- A bright blue centre for the round hub on the outer side of each of a toy robot's two drive pods. It is decoration only.
- It fills a round recess in the white ABS pod, 19.7 across and 0.8 deep.
- Measured from the recess's centre, two 2.4 mm holes go through its 1.5 mm floor, 5 mm to each side.
- It is the outermost point of the robot, so it rubs along walls and takes falls on the side.
- A child must not be able to pick it out, and the colour must last.
- 200,000 a year.

A printed or painted spot would wear first here, at the widest point of the toy. A separate disc in blue ABS has its colour all the way through, and the same plastic as the pod takes the same solvent cement.

The disc is 19.4 mm across, 0.15 clear of the recess all round, and 1.5 thick. It stands 0.7 mm proud, and its edge is rounded by 0.6. Just 0.1 mm of straight side shows, which gives a fingernail little to catch.

Two 2.2 mm pegs enter the holes with 0.2 of play. They are 2.6 long, so they pass right through the 1.5 mm floor, and cement holds them over its full depth as well as under the disc. Their ends are chamfered by 0.3 to find the holes. The mould parts below the rounded edge, and the gate's mark disappears in the recess.

The part in CadQuery (millimetres):

```python
"""Hub disc."""

import cadquery as cq

PEG_PLAY = 0.2
HUB_R = 9.7
HUB_T, HUB_ROUND, HUB_PEGS, HUB_PEG_D = 1.5, 0.6, [(-5, 0), (5, 0)], 2.4

pegs = (
    cq.Workplane("XY")
    .pushPoints(HUB_PEGS)
    .circle((HUB_PEG_D - PEG_PLAY) / 2)
    .extrude(-2.6)
)

disc = (
    cq.Workplane("XY")
    .circle(HUB_R)
    .extrude(HUB_T)
    .edges(">Z")
    .fillet(HUB_ROUND)
    .union(pegs)
    .edges("<Z")
    .chamfer(0.3)
)

result = disc
```
